A walking robot's rubber toe wears and must be replaceable. Two of these parts, one on each face of the foot, clamp it. Heights in mm above the floor.
- The foot is a flat plate 4 thick and 42 wide. From height 25 its flanks slope inward at 36° from upright, down to its lower edge at 11.
- It has M2 bolt holes at height 25, 16.3 either side of the middle. Its lightening windows reach down to height 15 at 4.5 either side.
- The toe is 4.5 thick and fills the space below the plate. Two sleeves, 4 long, pass through it for M2 bolts at height 7.2, 3.8 either side.
- Only rubber may touch the floor, also when the shin leans.
- Toe load: 29 N up, 23 N sideways.

Each robot has six feet, and three robots are built a year. That makes 36 a year.

Flat faces on both sides call for flat cheeks: 2 mm ABS, laser-cut with all four 2.2 mm holes.

Plate and sleeves are both 4 mm thick, so the bolts pull the cheeks parallel and squeeze the 4.5 mm rubber by a ninth. The sleeves stop further tightening, and the grip is the same on every foot.

Each cheek is a V that follows the foot's flanks from height 29 down to 2.5 mm. The last 2.5 mm is rubber alone. The V's inside starts at the windows' lower corners, 4.5 mm off the middle at height 15, and leaves most of each window open.

Sideways load passes from toe to foot through the pair. At the plate's lower edge the moment is 23 N × 11 mm = 253 N·mm. Soft rubber hardly ties the cheeks together, so one of them is taken to bear it alone, in bending. Its section modulus there is 21.7 × 2² / 6 = 14.5 mm³, which gives 17.5 MPa. Across the toe's bolt holes, 23 N × 7.2 mm = 166 N·mm on the 11.7 mm left between and beside them gives 21 MPa. ABS yields at about 40 MPa. The thin sheet is enough.

The model, in FreeCAD:

```python
"""Foot cheek. One on each side of the foot plate; they clamp the toe. y = 0 is the knee axis, 149 above the floor."""

import math
import FreeCAD as App
import Part
from FreeCAD import Vector

SHIN = 149
CLEAR = {2: 2.2, 2.5: 2.7, 3: 3.4}  # clearance holes
SPAN = 42
WINDOW_R = 1
FOOT_KNUCKLE = -124
FOOT_W = SPAN
FOOT_TAPER = 36  # each flank, from upright
FOOT_SIDE_WINDOW = [(2, -112), (16, -112), (16, -118), (4.5, -134), (2, -134)]
FOOT_BOLTS, TOE_BOLTS = [(16.3, -124), (-16.3, -124)], [(3.8, -141.8), (-3.8, -141.8)]
FOOT_CHEEK_T = 2
FOOT_CHEEK_TOP = -120
TOE_PROUD = 2.5


def mirrored(points):
    return [(-x, y) for x, y in reversed(points)]


def rounded(points, radius):
    """A polygon with round corners."""
    points = [Vector(x, y, 0) for x, y in points]
    arcs = []
    for i, corner in enumerate(points):
        back = (points[i - 1] - corner).normalize()
        ahead = (points[(i + 1) % len(points)] - corner).normalize()
        half = back.getAngle(ahead) / 2
        setback = radius / math.tan(half)
        middle = (back + ahead).normalize() * (radius / math.sin(half) - radius)
        arcs.append((corner + back * setback, corner + middle, corner + ahead * setback))
    edges = []
    for i, arc in enumerate(arcs):
        edges.append(Part.LineSegment(arcs[i - 1][2], arc[0]).toShape())
        edges.append(Part.Arc(*arc).toShape())
    return Part.Face(Part.Wire(edges))


def flank(y):
    """The point of the foot's slanted flank at that height."""
    return FOOT_W / 2 - (FOOT_KNUCKLE - y) * math.tan(math.radians(FOOT_TAPER)), y


inside = FOOT_SIDE_WINDOW[3]
rim = inside[0] + (FOOT_CHEEK_TOP - inside[1]) * math.tan(math.radians(FOOT_TAPER)) - 1
edge = [inside, (rim, FOOT_CHEEK_TOP), (FOOT_W / 2, FOOT_CHEEK_TOP), (FOOT_W / 2, FOOT_KNUCKLE), flank(TOE_PROUD - SHIN)]
outline = rounded(mirrored(edge) + edge, WINDOW_R)
cheek = outline.extrude(Vector(0, 0, FOOT_CHEEK_T))
for x, y in FOOT_BOLTS + TOE_BOLTS:
    cheek = cheek.cut(Part.makeCylinder(CLEAR[2] / 2, FOOT_CHEEK_T + 2, Vector(x, y, -1)))

result = cheek
Part.show(result)
```
